Five shaped punches coin and trim oiled 0.5 mm brass strip in a die; an insert in the sprung clamping plate guides them. 20 a year.

Datum: window corner, exit end, tab side; y against the feed.
- Window 28 x 119 x 18 mm, corners R2, with a 10 mm round recess, 4 mm deep, behind the middle of each end. A backing plate covers all.
- Punches, x range by y length, corners R0.2:
  - y 109: 14.5–18 x 4
  - y 97: 18.2–20 x 1.2, 20–21 x 6.4
  - y 73: 14.7–17.5 x 2.4, 17.5–18.5 x 6.4
  - y 57: 11.7–13.5 x 3.6, 13.5–15 x 6.4
  - y 9: 3.7–5 x 8.4, 5–5.6 tapering 6.4 to 5.2, 5.6–12 x 5.2
- Play in their holder 0.03 mm a side; die gap 0.035.
- Sprung 1.48 mm pilots, 4 mm heads: x 22.5, y 85, 45, 21.
- Strip guides, notched to suit, stand 5 mm high. M4 screw heads on them, 7 mm across, reach 9 mm: x -3 and 31, y 91, 49, 25.
- The clamping plate's groove for bent-up wings, 4 mm deep, x 14.5–20.3, runs in from the exit end to y 1.
- Clamping force 3.5 kN.

Whichever plate holds the punches more closely decides where they cut. The holder leaves them 0.03 mm a side, so I give them 0.015 mm here and the insert places them. With that play and the insert's own 0.003 mm in its window all one way, 0.035 - 0.018 = 0.017 mm of die gap remains, before position errors.

Each opening follows its punch's section straight through the 18 mm. The face stays at full height around every punch, so the whole thickness guides it and the strip is clamped right beside the cut. Between these pads it is milled 7 mm deep to clear the guides.

The steel is D2 at 56 HRC, for wear against the sliding punches. Pads are milled soft; openings and outline are wire-cut after hardening, except beneath the lugs. Pilots slide in 1.5 mm bores 9 mm long, with 4.5 mm pockets behind. A lug at each end sits in the window's recess under the backing plate. The lugs overhang the ends by 2 mm, so an upright wire can't reach the end beneath them. There it is milled soft, 0.8 mm back from the window's end, with an R0.5 root under the lug. At 0.5 mm back that root would run out to the window's edge; now it stops 0.3 mm short. A 4 mm cutter leaves R2 corners, so the room is flat across the lug's 8 mm and 11.2 mm wide at the outline.

The model, in CadQuery:

```python
"""Trimming stripper insert.

The window corner that is the brief's datum lies at x = -14, y = -45; z = 0 is the face on the strip.
"""

import cadquery as cq

ROOT_R = 0.5
STRIPPER_T = 18
FEED = 8
PUNCH_PLAY = 0.015
PUNCH_R = 0.2
CARRIER_X = 8.5
TIP_X, TAB_Y = -9, -4.5 * FEED  # the tab punch cuts the strip's left edge back to the tabs' tips
PILOT_HOLE = 1.5
PILOTS = [(CARRIER_X, n * FEED) for n in (5, 0, -3)]
PUNCHES = {  # station, and half the section as (x, half width)
    "Coining punch": (8 * FEED, [(0.5, 2), (4, 2)]),
    "Link punch": (6.5 * FEED, [(7, 3.2), (6, 3.2), (6, 0.6), (4.2, 0.6)]),
    "Wing punch": (3.5 * FEED, [(4.5, 3.2), (3.5, 3.2), (3.5, 1.2), (0.7, 1.2)]),
    "Neck punch": (1.5 * FEED, [(1, 3.2), (-0.5, 3.2), (-0.5, 1.8), (-2.3, 1.8)]),
    "Tab punch": (TAB_Y, [(-10.3, 4.2), (TIP_X, 4.2), (TIP_X, 3.2), (-8.4, 2.6), (-2, 2.6)]),
}
HEEL_H = 4
PILOT_GUIDE = 9
PILOT_SEAT = 4.5
INSERT_R, INSERT_PLAY = 2, 0.003  # a side; the wire skims each insert to its measured window
GUIDE_SCREW_X = 17
GUIDE_SCREWS = [(side * GUIDE_SCREW_X, y) for side in (-1, 1) for y in (46, 4, -20)]
CHANNEL_X = 23
CHANNEL_Y = (-50, 80)  # runs out past both ends of the insert
CHANNEL_DEEP = 7
CHANNEL_R = 1.6
PADS = [
    (-1, 1, 0, 170), (2.5, 4.5, -170, -24),  # ribs
    (-CHANNEL_X, CHANNEL_X, 60, 70),  # bridge
    (-9, 9, 47.5, 60), (-9, 11, 37.5, 42.5), (-9, 9, 23.5, 32.5), (-9, 11, 6.5, 16.5),  # trimming
    (-9, 11, -2.5, 2.5), (-9, 11, -26.5, -21.5), (-12, 11, -41.5, -30.5),
]
WING_GROOVE, WING_DEEP, WING_R = (0.5, 6.3, -160, -44), 4, 2.5
STRIPPER_INSERT_Y = (-45, 74)
STRIPPER_INSERT_W = 28
LUG_W = 8
LUG_OUT = 2
LUG_ROOM_BACK, LUG_ROOM_R = 0.8, 2  # milled soft beneath the lugs, where the wire can't reach
HEAD_RELIEF_D = 8
HEAD_RELIEF = 10


def block(x0, x1, y0, y1, height):
    """A rectangular block standing on z = 0."""
    return (
        cq.Workplane("XY", origin=((x0 + x1) / 2, (y0 + y1) / 2, 0))
        .rect(x1 - x0, y1 - y0)
        .extrude(height)
    )


def holes(places, d, z0, z1):
    return cq.Workplane("XY", origin=(0, 0, z0)).pushPoints(places).circle(d / 2).extrude(z1 - z0)


def recess(room, r):
    """A room above z = 0, with its roots rounded for the quench."""
    return room.edges("|Z").fillet(r).faces(">Z").edges().fillet(ROOT_R)


def punch_opening(name):
    """A shaped punch's section at its station, larger all round, through the insert."""
    y, half = PUNCHES[name]
    corners = [(x, y + h) for x, h in half] + [(x, y - h) for x, h in reversed(half)]
    wire = cq.Wire.makePolygon([cq.Vector(*corner, 0) for corner in corners], close=True)
    wire = wire.fillet2D(PUNCH_R, wire.Vertices())
    return (
        cq.Workplane("XY")
        .newObject([wire])
        .toPending()
        .offset2D(PUNCH_PLAY)
        .extrude(STRIPPER_T)
    )


# channel, with its pads left standing
channel = block(-CHANNEL_X, CHANNEL_X, *CHANNEL_Y, CHANNEL_DEEP)
for pad in PADS:
    channel = channel.cut(block(*pad, CHANNEL_DEEP))

stripper_insert = (
    block(
        -STRIPPER_INSERT_W / 2 + INSERT_PLAY,
        STRIPPER_INSERT_W / 2 - INSERT_PLAY,
        STRIPPER_INSERT_Y[0] + INSERT_PLAY,
        STRIPPER_INSERT_Y[1] - INSERT_PLAY,
        STRIPPER_T,
    )
    .edges("|Z")
    .fillet(INSERT_R)
    .cut(recess(channel, CHANNEL_R))
    .cut(recess(block(*WING_GROOVE, WING_DEEP), WING_R))
    .cut(holes(GUIDE_SCREWS, HEAD_RELIEF_D, 0, HEAD_RELIEF))
    .cut(holes(PILOTS, PILOT_HOLE, 0, PILOT_GUIDE))
    .cut(holes(PILOTS, PILOT_SEAT, PILOT_GUIDE, STRIPPER_T))
)

# lugs
stripper_insert = stripper_insert.union(
    cq.Workplane("XY", origin=(0, 0, STRIPPER_T - HEEL_H))
    .pushPoints([(0, y) for y in STRIPPER_INSERT_Y])
    .rect(LUG_W, 2 * LUG_OUT)
    .extrude(HEEL_H)
)

# rooms beneath the lugs, flat across their whole width
for y, out in zip(STRIPPER_INSERT_Y, (-1, 1)):
    ends = sorted((y - out * LUG_ROOM_BACK, y + out * 2 * LUG_OUT))
    room = block(-LUG_W / 2 - LUG_ROOM_R, LUG_W / 2 + LUG_ROOM_R, *ends, STRIPPER_T - HEEL_H)
    stripper_insert = stripper_insert.cut(recess(room, LUG_ROOM_R))

for name in PUNCHES:
    stripper_insert = stripper_insert.cut(punch_opening(name))

result = stripper_insert
```
